A 40 mm servo motor needs the piece that joins its front flange to its rear bracket, encloses the wound core at 200 V and leads 21 W of heat away. Distances run from the mounting face; angles run anticlockwise from the right, seen from behind. The flange ends at 5 mm, where a ring groove 1.1 deep, 12.8 to 18.4 in radius at its floor, takes resin. Beside the tie screws two feet rise from it to 9; they carry and earth the core and take heat from it. The bracket starts at 48. The core, 37.2 mm across flats with a 23 mm bore for the rotor, spans 9 to 41.5; winding and board span 5.4 to 46.3. The bracket brings a 23.95 mm spigot, 2.5 long, and a 2.3 mm clocking hole, 2 deep, at radius 19.2 and 120°. Its O-ring, 31 mm inside and 1 thick, seals on this piece's rear face. M3 tie screws pass at radius 23, 135° and 315°; M4 screws with 7 mm heads and their keys need access at 45° and 225°. A 14.6 × 20.6 mm plug sits 22.7 above the axis, centred at 39.3 and 7.9 to the left, on four M2 screws at ±5.5 along and ±8.1 across. Its socket, 8.2 × 15.2 mm at the foot, is moulded in 1.1 deep, with three pins to the board and one to the core's earth link. IP65; 100,000 a year.

Insulating, sealing and holding the core can be one job if resin is moulded straight on to the flange and round the winding. I use bakelite, transfer-moulded, because it flows between the wires and doesn't soften when hot. The body is 39.7 mm square, which leaves 1.25 mm over the core's flats.

Two corners are rounded about the tie screws. Their holes widen from 3.2 to 4.0 mm toward the rear, so that the long pins draw out. The other two corners are fluted at radius 3.6 mm, just clear of the 7 mm heads. A raised pad from 31 to 48 mm carries the plug, with four pockets for threaded inserts.

The rear bearing's position depends on the bracket's seat, and moulding alone won't hold that fit. The register is therefore moulded small and bored to 24 mm, 2.8 deep, for 0.05 mm of play on the spigot. A tapered peg, 2.2 mm at its root and 1.5 high, clocks the bracket.

CAD program (CadQuery, mm):

```python
"""Stator body."""

from math import cos, radians, sin, tan
import cadquery as cq

BOLT_R = 23  # 40 mm servo flange: two M4 on a 46 circle
CORNER = BOLT_R * cos(radians(45))
MOUNT_AT = [(CORNER, CORNER), (-CORNER, -CORNER)]
TIE_AT = [(-CORNER, CORNER), (CORNER, -CORNER)]
FLANGE_T = 5
BODY_END = 48
DIE_DRAFT, MOULD_DRAFT, LONG_DRAFT = 2, 1, 0.55
LEAD_IN = 0.3
GATE_SCAR = 0.2
FOOT_IN, FOOT_END = 17.75, 7.4  # two feet carry the core, earth it and take its heat
END_TROUGH, END_TROUGH_DEPTH = (12.8, 18.4), 1.1  # room for resin under the end turns
TEETH = 12
TOOTH_PITCH = 360 / TEETH
TOOTH_ANGLES = [TOOTH_PITCH * (k + 0.5) for k in range(TEETH)]
LAMINATIONS, LAMINATION_T = 65, 0.5
STACK = LAMINATIONS * LAMINATION_T
CORE_Z = 9
CORE_END = CORE_Z + STACK
CORE_FLATS, CORE_RELIEF_R, TIE_RELIEF_R, BORE_D = 37.2, 4.9, 3.4, 23
TOOTH_W = 2.8
TIP_BACK = 12.1
SLOT_FLOOR = 16.7
CORE_SCREW_R = 19.4
CORE_SCREW_ANGLES = (120, 300)
PEG_R = 18.2
PEG_ANGLES = (30, 60, 210, 240)
PEG_LUG_R = 1.2
LINER_T = 0.2
SADDLE_T = 1.6
INSULATOR_R = 17.55
SHELF_H = 2.6
SHELF_BACK = 18.2
STAND_OFF = 0.4
COIL_IN, COIL_OUT, COIL_END_H = TIP_BACK + 2 * LINER_T, SLOT_FLOOR - LINER_T, (3.1, 3.6)  # the end turns rise outward
TERMINAL_D, TERMINAL_L, TERMINAL_DEPTH, TERMINAL_R, TERMINAL_SPREAD = 0.6, 3.7, 1.3, 17.5, 4.6  # spread: degrees from the tooth's middle
TERMINAL_ANGLES = [a + side * TERMINAL_SPREAD for a in TOOTH_ANGLES for side in (-1, 1)]
TERMINAL_Z = CORE_END + SHELF_H - TERMINAL_DEPTH
LINK_Z, LINK_T, LINK_BORE = CORE_END + COIL_END_H[1] + STAND_OFF, 0.8, 26.6  # connection board
LINK_TAB_W = 8.4
LINK_TAB_TOP = 21.8
EARTH_T, EARTH_W, EARTH_EYE_R = 0.5, 2.2, 1.8  # earth link
BODY_W, FLUTE_R, FLUTE_FLARE, EDGE_R = 39.7, 3.6, 10, 0.5
PAD_Z, PAD_FAR, PAD_TOP = 31, 6.8, 22.7
TIE_HOLE_D = 3.4
REGISTER_D = 24
REGISTER_DEPTH = 2.8
CLOCK_D, CLOCK_H, CLOCK_R, CLOCK_ANGLE = 2.2, 1.5, 19.2, 120  # a peg that clocks the rear bracket
POWER_Z, POWER_X = 39.3, -7.9
POWER_SCREW_AT = [(x * 5.5, y * 8.1) for x in (-1, 1) for y in (-1, 1)]
POCKET = (8.2, 15.2)
POCKET_R = 3.9
SOCKET_FOOT = 1.1
SOCKET_PLAY = 0.2
POWER_PIN_D, POWER_PIN_R, POWER_PIN_Y, POWER_PIN_H, PIN_POINT = 1, 1, 20.6, 3.6, 0.3
POWER_PIN_AT = [3 * (k - 1.5) for k in range(4)]  # earth, U, V, W
EARTH_PIN_Y = 20.2  # lower than the phases, so that the earth link passes under the socket's foot
POWER_PIN_DROP, EARTH_PIN_DROP, POWER_PIN_REACH = PAD_TOP - POWER_PIN_Y, PAD_TOP - EARTH_PIN_Y, TERMINAL_Z + TERMINAL_L - POWER_Z
EARTH_PIN_H, EARTH_PIN_REACH = 4.3, CORE_END + EARTH_T + 1.2 - POWER_Z  # the earth makes first and breaks last
INSERT_D = 3
INSERT_L = 3
CORE_SCREW = (2, 40, 3.5, 1.3)
SEMS_WASHER = 0.8


def polar(r, angle):
    return r * cos(radians(angle)), r * sin(radians(angle))


def lean(depth, draft=MOULD_DRAFT):
    """How far a drafted wall moves in over that depth."""
    return depth * tan(radians(draft))


def level(z):
    return cq.Workplane("XY", origin=(0, 0, z))


def turned(*points):
    """A round piece, from the (radius, z) points of its half section."""
    return cq.Workplane("XZ").polyline(points).close().revolve(360, (0, 0, 0), (0, 1, 0))


def with_opposite(piece):
    return piece.union(piece.rotate((0, 0, 0), (0, 0, 1), 180))


def core_foot_outline(z):
    inset = lean(z - FLANGE_T, DIE_DRAFT)
    size = CORE_FLATS / 2 - FOOT_END - 2 * inset
    middle = FOOT_END + inset + size / 2
    return (
        cq.Sketch()
        .push([(-middle, middle)])
        .rect(size, size)
        .reset()
        .circle(FOOT_IN + inset, mode="s")
        .push([TIE_AT[0]])
        .circle(TIE_RELIEF_R + inset, mode="s")
        .reset()
        .clean()
        .vertices()
        .fillet(EDGE_R)
        .reset()
        .moved(cq.Location(cq.Vector(0, 0, z)))
    )


def flange_feet(top):
    """The feet stand in the tie screws' corners, outside the front insulator."""
    foot = (
        cq.Workplane("XY")
        .placeSketch(core_foot_outline(FLANGE_T - END_TROUGH_DEPTH), core_foot_outline(top))
        .loft(ruled=True)
    )
    return with_opposite(foot)


def end_trough():
    """The resin that fills the cast ring groove in the flange's face."""
    (inner, outer), slope = END_TROUGH, lean(END_TROUGH_DEPTH + 1, 15)
    mouth, floor = FLANGE_T + 1, FLANGE_T - END_TROUGH_DEPTH
    ring = turned((inner - slope, mouth), (outer + slope, mouth), (outer, floor), (inner, floor))
    return ring.faces("<Z").edges().fillet(0.6)


def flutes(radius, z, height, flare=FLUTE_FLARE, reach=8):
    """The two flutes that let a key reach the mounting screws."""
    foot, wall = polar(radius, 270 - flare), polar(reach, -flare)
    end = (foot[0] + wall[0], foot[1] + wall[1])
    flute = (
        cq.Workplane("XY", origin=(CORNER, CORNER, z))
        .polyline([foot, end, (reach, reach), end[::-1], foot[::-1]])
        .threePointArc(polar(radius, 225), foot)
        .close()
        .extrude(height)
    )
    return with_opposite(flute)


def body_block():
    length = BODY_END - FLANGE_T
    block = (
        level(FLANGE_T)
        .rect(BODY_W, BODY_W)
        .extrude(length)
        .edges("|Z")
        .fillet(BODY_W / 2 - CORNER)
        .cut(flutes(FLUTE_R, FLANGE_T, length))
    )
    return (
        block.edges("|Z")
        .filter(lambda e: e.Center().x * e.Center().y > 0 and max(abs(e.Center().x), abs(e.Center().y)) > BODY_W / 2 - 0.01)
        .fillet(2 * EDGE_R)
    )


def pad_block():
    """The connector pad; its front and far side lean in."""
    near, slope = -BODY_W / 2, lean(PAD_TOP - CORNER)
    pad = (
        level(PAD_Z - slope)
        .polyline([(near, CORNER), (PAD_FAR + slope, CORNER), (PAD_FAR, PAD_TOP), (near, PAD_TOP)])
        .close()
        .extrude(BODY_END - PAD_Z + slope)
        .edges("|Z and >Y")
        .fillet(EDGE_R)
    )
    under = (
        cq.Workplane("YZ")
        .polyline([(CORNER, PAD_Z - slope), (PAD_TOP, PAD_Z), (PAD_TOP, PAD_Z - 1), (CORNER, PAD_Z - 1)])
        .close()
        .extrude(BODY_W, both=True)
    )
    return pad.cut(under)


def core():
    block = (
        level(CORE_Z)
        .rect(CORE_FLATS, CORE_FLATS)
        .extrude(STACK)
        .cut(flutes(CORE_RELIEF_R, CORE_Z, STACK))
        .cut(level(CORE_Z).pushPoints(TIE_AT).circle(TIE_RELIEF_R).extrude(STACK))
    )
    return (
        block.edges("|Z")
        .filter(lambda e: max(abs(e.Center().x), abs(e.Center().y)) > CORE_FLATS / 2 - 0.01)
        .fillet(EDGE_R)
    )


def relieved_disc(radius, z, height):
    """A disc that keeps clear of the body's flutes."""
    reliefs = level(z).pushPoints(MOUNT_AT).circle(BOLT_R - SHELF_BACK).extrude(height)
    return level(z).circle(radius).extrude(height).cut(reliefs)


def link_board():
    tab_h = LINK_TAB_TOP / 3
    tab = (
        level(LINK_Z)
        .center(POWER_X + POWER_PIN_AT[2], LINK_TAB_TOP - tab_h / 2)
        .rect(LINK_TAB_W, tab_h)
        .extrude(LINK_T)
        .edges("|Z")
        .fillet(1)
    )
    bore = level(LINK_Z).circle(LINK_BORE / 2).extrude(LINK_T)
    return relieved_disc(CORE_FLATS / 2, LINK_Z, LINK_T).union(tab).cut(bore)


POWER_SEAT = cq.Plane(origin=(POWER_X, PAD_TOP, POWER_Z), xDir=(0, 0, 1), normal=(0, 1, 0))


def crossing(depth):
    """Where a wire that lies at this depth of the slot crosses the tooth's end."""
    half = radians(TOOTH_PITCH / 2)
    return depth / cos(half) - (TOOTH_W / 2 + LINER_T) * tan(half)


def earth_link():
    """From the earth screw to the socket's earth pin, with a knee that keeps it 1.4 from the pin of phase U."""
    (x, y), pin, half = polar(CORE_SCREW_R, CORE_SCREW_ANGLES[0]), POWER_X + POWER_PIN_AT[0], EARTH_W / 2
    link = (
        level(CORE_END)
        .polyline([
            (x - EARTH_EYE_R, y - EARTH_EYE_R), (x + EARTH_EYE_R, y - EARTH_EYE_R), (x + EARTH_EYE_R, y + EARTH_EYE_R), (pin + half, y + EARTH_EYE_R),
            (pin + half, EARTH_PIN_Y + half), (pin - half, EARTH_PIN_Y + half), (pin - half, y + EARTH_EYE_R),
        ])
        .close()
        .extrude(EARTH_T)
    )
    link = link.edges("|Z").filter(lambda e: e.Center().x > x).fillet(EARTH_EYE_R - 0.1)
    return link.edges("|Z").filter(lambda e: e.Center().x < x - 1).fillet(half - 0.2)


def bent_pin(at, height, drop, reach):
    x = POWER_X + at
    path = (
        cq.Workplane("YZ", origin=(x, PAD_TOP, POWER_Z))
        .moveTo(height, 0)
        .lineTo(POWER_PIN_R - drop, 0)
        .tangentArcPoint((-drop, POWER_PIN_R), relative=False)
        .lineTo(-drop, reach)
    )
    pin = cq.Workplane("XZ", origin=(x, PAD_TOP + height, POWER_Z)).circle(POWER_PIN_D / 2).sweep(path)
    return pin.faces("%PLANE").edges().chamfer(PIN_POINT)


def pocket_outline(inset):
    width, height = POCKET
    return (
        cq.Sketch()
        .rect(width - 2 * inset, height - 2 * inset)
        .vertices()
        .fillet(POCKET_R - inset)
        .reset()
    )


def socket_foot():
    """The socket's foot tapers up, so that the resin holds it."""
    return (
        cq.Workplane(POWER_SEAT)
        .placeSketch(pocket_outline(0).moved(cq.Location(cq.Vector(0, 0, -SOCKET_FOOT))), pocket_outline(SOCKET_PLAY))
        .loft(ruled=True)
    )


def wound_stator():
    """The room that the flange's feet, wound core, board, pins and socket take in the resin.

    The shot pots the winding right through; the resin in the slots, between the wires and in gaps under 1.2 is counted with this room.
    """
    (low, high), inner, outer, rim = COIL_END_H, crossing(COIL_IN), crossing(COIL_OUT), INSULATOR_R + GATE_SCAR
    # Core, end turns and insulators
    room = core().union(
        turned((0, CORE_Z - low), (inner, CORE_Z - low), (outer, CORE_Z - high), (rim, CORE_Z - high), (rim, LINK_Z),
               (LINK_BORE / 2, LINK_Z), (LINK_BORE / 2, CORE_END + high), (inner, CORE_END + low), (0, CORE_END + low))
    )
    room = room.union(relieved_disc(SHELF_BACK + 0.35, CORE_END, SHELF_H))
    for z in (CORE_Z - SADDLE_T, CORE_END):
        room = room.union(level(z).pushPoints([polar(PEG_R, a) for a in PEG_ANGLES]).circle(PEG_LUG_R).extrude(SADDLE_T))
    middle = FOOT_END + LEAD_IN + FOOT_IN / 2
    room = room.union(
        level(CORE_Z - high)
        .pushPoints([(-middle, middle), (middle, -middle)])
        .rect(FOOT_IN, FOOT_IN)
        .extrude(high)
        .intersect(level(CORE_Z - high).circle(FOOT_IN + EDGE_R).extrude(high))
    )
    room = room.cut(level(0).circle(BORE_D / 2).extrude(BODY_END))
    # Board, terminal pins, earth link and the core screws' heads
    room = (
        room.union(link_board())
        .union(level(TERMINAL_Z).pushPoints([polar(TERMINAL_R, a) for a in TERMINAL_ANGLES]).circle(TERMINAL_D / 2).extrude(TERMINAL_L))
        .union(earth_link())
    )
    head_w = CORE_SCREW[2] + 0.2
    room = room.union(
        level(CORE_END)
        .polarArray((INSULATOR_R + CORE_SCREW_R) / 2, CORE_SCREW_ANGLES[0], 360, 2)
        .slot2D(CORE_SCREW_R - INSULATOR_R + head_w, head_w)
        .extrude(EARTH_T + SEMS_WASHER + CORE_SCREW[3])
    )
    # Socket and flange
    for at in POWER_PIN_AT[1:]:
        room = room.union(bent_pin(at, POWER_PIN_H, POWER_PIN_DROP, POWER_PIN_REACH))
    room = room.union(bent_pin(POWER_PIN_AT[0], EARTH_PIN_H, EARTH_PIN_DROP, EARTH_PIN_REACH))
    return room.union(socket_foot()).union(flange_feet(CORE_Z))


def moulded_body():
    """The body is moulded on to the flange and round the core; pins from the rear keep the tie screws' way free."""
    length, floor, slope = BODY_END - FLANGE_T, BODY_END - REGISTER_DEPTH, lean(REGISTER_DEPTH)
    r, register = BORE_D / 2, REGISTER_D / 2 - 0.1
    clock = cq.Solid.makeCone(CLOCK_D / 2, CLOCK_D / 2 - lean(CLOCK_H, 3), CLOCK_H, cq.Vector(*polar(CLOCK_R, CLOCK_ANGLE), BODY_END))
    body = (
        body_block()
        .union(pad_block())
        .union(end_trough())
        .union(cq.Workplane(obj=clock))
        .cut(wound_stator())
    )
    # The mandrel centres flange and core, and leaves stock in the register
    body = body.cut(
        turned((0, FLANGE_T), (r - slope, FLANGE_T), (r, CORE_Z - COIL_END_H[0]), (r, CORE_END + COIL_END_H[0]), (r + slope, floor),
               (register - slope, floor), (register, BODY_END), (0, BODY_END))
    )
    for x, y in TIE_AT:
        tie_r = TIE_HOLE_D / 2 - 0.1
        tie_pin = cq.Solid.makeCone(tie_r, tie_r + lean(length, LONG_DRAFT), length, cq.Vector(x, y, FLANGE_T))
        body = body.cut(cq.Workplane(obj=tie_pin))
    return body.cut(cq.Workplane(POWER_SEAT).pushPoints(POWER_SCREW_AT).circle(INSERT_D / 2).extrude(-INSERT_L))


r, floor = REGISTER_D / 2, BODY_END - REGISTER_DEPTH
# The bracket's register is bored true to the core
result = moulded_body().cut(
    turned((0, floor), (r, floor), (r, BODY_END - LEAD_IN), (r + LEAD_IN, BODY_END), (0, BODY_END))
)
```
